A boat's battery stands strapped on a flat metal plate inside its carrying case. This part keeps it from sliding, one at each end.

- Datum: the middle of the battery's end face, at plate level. The face is 330 mm wide and 215 mm high, and its position varies by up to 1 mm. It starts 3 mm above the plate, because the battery stands on a rubber pad.
- Two M6 bolts stand up through the plate, 19 mm out from the face and 130 mm to each side of its middle. Their lock nuts, 10 mm across flats, should clamp this part too.
- The plate ends 37.5 mm out from the face at one end of the battery, and runs on for 262.5 mm at the other; its raised edges are 396 mm apart.
- Load: the battery weighs 9.8 kg, and all of it rests on one stop when the case is stood on end.
- Dry, inside a sealed case.
- 20 a year.

A flat to bolt down and an upright to lean on make an angle, and standard aluminium angle, 30 x 30 x 3 mm in 6063-T6, only needs sawing and two holes. At 20 a year, a bent or milled part would gain nothing.

It is 300 mm long, so it bears on most of the battery's width and fits between the plate's edges. If the whole 96 N acts at the upright's top edge, the bending stress at its root is about 96 x 28.5 / 450 = 6 MPa.

The 6.6 mm holes are 260 mm apart and 18 mm from the upright's back. With the bolts 19 mm from the battery, that leaves a gap of 1 mm for its tolerance. The nut's centre lies 15 mm from the upright's inner face, so a socket fits over it. The foot ends 31 mm from the battery, still on the plate.

The part in OpenSCAD (millimetres):

```openscad
// Battery stop. Origin at plate level, in the middle of the upright's back, 1 mm out from the battery's face; x runs along the face, y away from the battery, z up.

$fn = 96;

SIDES = [-1, 1];  // to each side of the middle
CLEAR_M6 = 6.6;  // clearance hole
STOP = 30;
STOP_T = 3;
STOP_L = 300;
STOP_HOLE = 18;
POWER_BOLT_Y = 130;
eps = 0.01;

difference() {
    translate([-STOP_L / 2, 0, 0])
        rotate([90, 0, 90])
            linear_extrude(STOP_L)
                polygon([[0, 0], [STOP, 0], [STOP, STOP_T], [STOP_T, STOP_T], [STOP_T, STOP], [0, STOP]]);
    for (s = SIDES)
        translate([s * POWER_BOLT_Y, STOP_HOLE, -eps])
            cylinder(d = CLEAR_M6, h = STOP_T + 2 * eps);
}
```
